The suction fan of a robot vacuum needs a top that leads air from the dust bin into the impeller. Datum: the fan's axis and the upper rim of its PC-ABS housing; x across, y rearward, z up.

The housing's scroll has an inside radius of 33 and a wall of 2 about (-2.5, -2.5), and blows out toward +x between y -35.5 and -14. The impeller's eye has radius 13, and its top turns at z -0.4.

The bin's outlet, 58 × 14, has its centre at z 9 and its face at y -42.5. A foam seal 4 thick, with a rim 5 wide, goes between and should be squeezed by about a third. The robot's deck lies at z 22.9.

With the bin out, a child's finger must not reach the impeller, which runs at 15,000 rpm. The joint to the housing is never opened again. 300,000 a year.

The air arrives level and must turn down into the eye within 23 mm of height. I put a flat duct on the scroll's lid. It starts 58 × 14 at the bin, narrows toward the eye and ends in a round back behind it. Its top is at z 17.8.

A flange 2 thick stands round the mouth at y -39.9. That leaves 2.6 for the 4 mm seal, a squeeze of 35%.

Three bars, each 1.4 wide, cross the eye. No gap is over 6 mm, so fingers stay out, and the bars block about a fifth of the opening.

The lid is 1.8 thick. A ring under it drops 1 mm into the scroll and centres the cover while it is welded. PC-ABS matches the housing, so the two weld well. In the mould, a slide forms the duct and shuts against the core between the bars, so duct, lid and guard are one piece.

The part in FreeCAD (millimetres):

```python
"""Fan cover. x and y run from the fan's axis; z runs from the ground under the robot's wheels, so the housing's upper rim lies at z 50."""

import math

import FreeCAD as App
import Part
from FreeCAD import Vector

DRAFT = 0.6
THIN = 2
HEIGHT = 78
PORT_X = 29
PORT_H = 14
SEAL_RIM = 5
OUTLET_Z = 59
FAN_MOUTH = 63.1
FAN = (0, 103)
EYE_R = 13
FAN_LID_Z = 50
VOLUTE = (-2.5, -2.5)
VOLUTE_R = 33
GUARD_BAR, GUARD_PITCH = 1.4, 6.5

mouth = FAN_MOUTH - FAN[1]


def rect(x0, x1, y0, y1, z):
    return Part.makePolygon([Vector(x0, y0, z), Vector(x1, y0, z), Vector(x1, y1, z), Vector(x0, y1, z), Vector(x0, y0, z)])


def disc(at, r, z0, z1):
    return Part.makeCylinder(r, z1 - z0, Vector(at[0], at[1], z0))


def narrowing(height):
    """How far the draft brings each side in over a height."""
    return height * math.tan(math.radians(DRAFT))


def fan_duct_plan(z, grow=0, inset=0):
    """The duct's outline at z, with its two far corners rounded; inset moves every side inwards."""
    front, back = mouth - 1 + inset, 16 + grow - inset
    r = 12 + grow - inset
    slope = (PORT_X - 14) / (16 + grow - (mouth - 1))
    lean = math.atan(slope)

    def side(y):
        return PORT_X + grow - slope * (y - (mouth - 1)) - inset / math.cos(lean)

    cy = back - r
    cx = side(cy) - r / math.cos(lean)

    def on_arc(angle, sign):
        return Vector(sign * (cx + r * math.cos(angle)), cy + r * math.sin(angle), z)

    middle = (lean + math.pi / 2) / 2
    front_left, front_right = Vector(-side(front), front, z), Vector(side(front), front, z)
    right, back_right = on_arc(lean, 1), Vector(cx, back, z)
    left, back_left = on_arc(lean, -1), Vector(-cx, back, z)
    return Part.Wire([
        Part.LineSegment(front_left, front_right).toShape(),
        Part.LineSegment(front_right, right).toShape(),
        Part.Arc(right, on_arc(middle, 1), back_right).toShape(),
        Part.LineSegment(back_right, back_left).toShape(),
        Part.Arc(back_left, on_arc(middle, -1), left).toShape(),
        Part.LineSegment(left, front_left).toShape(),
    ])


def fan_duct():
    """The passage from the bin to the impeller's eye."""
    low, high = OUTLET_Z - PORT_H / 2, OUTLET_Z + PORT_H / 2
    duct = Part.Face(fan_duct_plan(low)).extrude(Vector(0, 0, PORT_H))
    corners = [(mouth - 1, low), (17, low + 0.6), (17, high - 0.6), (mouth - 1, high), (mouth - 1, low)]
    profile = Part.makePolygon([Vector(-40, y, z) for y, z in corners])
    return duct.common(Part.Face(profile).extrude(Vector(80, 0, 0)))


# lid over the volute
x, y = VOLUTE
r = VOLUTE_R + THIN
lid = disc(VOLUTE, r, FAN_LID_Z, FAN_LID_Z + 1.8)
corner = Part.Face(rect(x, 36, y - r + 0.02, -12, FAN_LID_Z)).extrude(Vector(0, 0, 1.8))
lid = lid.fuse(corner).removeSplitter()

# locates the weld
ring = disc(VOLUTE, VOLUTE_R - 0.1, FAN_LID_Z - 1, FAN_LID_Z).cut(disc(VOLUTE, VOLUTE_R - 1.2, FAN_LID_Z - 1, FAN_LID_Z))

# duct's outside
top = OUTLET_Z + PORT_H / 2 + 1.8
hood = Part.makeLoft([fan_duct_plan(FAN_LID_Z, 2.2), fan_duct_plan(top, 2.2, narrowing(top - FAN_LID_Z))], True, True)

# sealing flange around the mouth
z0, z1 = OUTLET_Z - PORT_H / 2 - SEAL_RIM, OUTLET_Z + PORT_H / 2 + SEAL_RIM
half = PORT_X + SEAL_RIM + 0.3
d = narrowing(z1 - z0)
flange = Part.makeLoft([
    rect(-half, half, mouth - 1, mouth + THIN, z0),
    rect(-half + d, half - d, mouth - 1 + d, mouth + THIN - d, z1),
], True, True)

cover = lid.fuse(ring).fuse(hood).fuse(flange).removeSplitter()
cover = cover.cut(Part.makeBox(100, 5, HEIGHT, Vector(-50, mouth - 5, 0)))
cover = cover.cut(fan_duct())

# bars keep fingers out
eye = disc((0, 0), EYE_R, FAN_LID_Z, OUTLET_Z)
for k in (-1, 0, 1):
    eye = eye.cut(Part.makeBox(GUARD_BAR, 40, OUTLET_Z - FAN_LID_Z, Vector(k * GUARD_PITCH - GUARD_BAR / 2, -20, FAN_LID_Z)))
cover = cover.cut(eye).removeSplitter()

result = cover
Part.show(result)
```
